A 5 g figure stands on this stem above a musical box. The stem turns her, lets the closing lid fold her over, and puts her upright again when the lid opens.

- Lower seat: a 4.05 mm bore, 2.9 mm deep, in a turning spindle.
- Upper seat: a 4.05 mm bore, 8 mm deep, in the figure.
- 39.6 mm between the mouths of the two seats; both ends are glued.
- Her centre of mass is about 45 mm above the lower mouth.
- She must stand straight, even with the box on its side.
- The fold reaches 90 degrees, in any direction, on every closing.
- It passes an 8.5 mm hole, 7 to 9 mm above the lower mouth. A light lever waits there, 0.25 mm in front of it, for the fold to push.
- Visible, indoors, no plating to wear off.
- 50,000 a year.

It must be rigid under her weight and limp under the lid. A close-wound coil with initial tension does both, and bends alike in every direction. I coil it from 0.65 mm stainless spring wire, 3.95 mm outside, with 76 turns. Wound tight, that is 50 mm long and fills both seats.

The coils press on each other with 3.5 N. They begin to open at about 3.5 x 1.65 = 5.8 N mm. On her side the figure makes 0.05 N x 45 mm = 2.2 N mm, so the stem doesn't give.

At 90 degrees bending the coils adds about 3.6 N mm. They hinge on the inside of the bend, so the stem's middle also stretches by 1.65 x π/2 = 2.6 mm. At 0.74 N/mm that takes 1.92 N, which adds 1.92 x 1.65 = 3.2 N mm: 12.6 in all. On the inside of the bend this twists the wire, to 16 x 12.6 / (π x 0.65³) = 234 MPa of shear if it bends evenly, which is low for this wire and leaves room for a sharper bend near the hole.

CAD program (FreeCAD, mm):

```python
"""Stem spring. z = 0 is the floor of the lower seat, 2.9 mm below its mouth.

The coils are drawn 0.01 mm apart, which makes the solid 50.8 mm long. The real ones are wound tight, to 50 mm.
"""

import math

import FreeCAD as App
import Part
from FreeCAD import Vector

HEM = 138.5
SOCKET = (15, 23)
STEM_WIRE = 0.65
STEM_R = 1.65
STEM_PITCH = STEM_WIRE + 0.01
ARBOR_Z = 78.5
STEM_X = 32.5
STEM_L = HEM + SOCKET[1] - ARBOR_Z - STEM_X
STEM_TURNS = round(STEM_L / STEM_PITCH) - 1

turns = [
    Part.makeHelix(STEM_PITCH, STEM_PITCH, STEM_R).translated(
        Vector(0, 0, STEM_WIRE / 2 + k * STEM_PITCH)
    )
    for k in range(STEM_TURNS)
]
coil = Part.Wire([edge for turn in turns for edge in turn.Edges])

# wire section, square to the start of the coil
section = Part.Circle(
    Vector(STEM_R, 0, STEM_WIRE / 2),
    Vector(0, 2 * math.pi * STEM_R, STEM_PITCH),
    STEM_WIRE / 2,
)

# solid, Frenet
result = coil.makePipeShell([Part.Wire(section.toShape())], True, True)
Part.show(result)
```
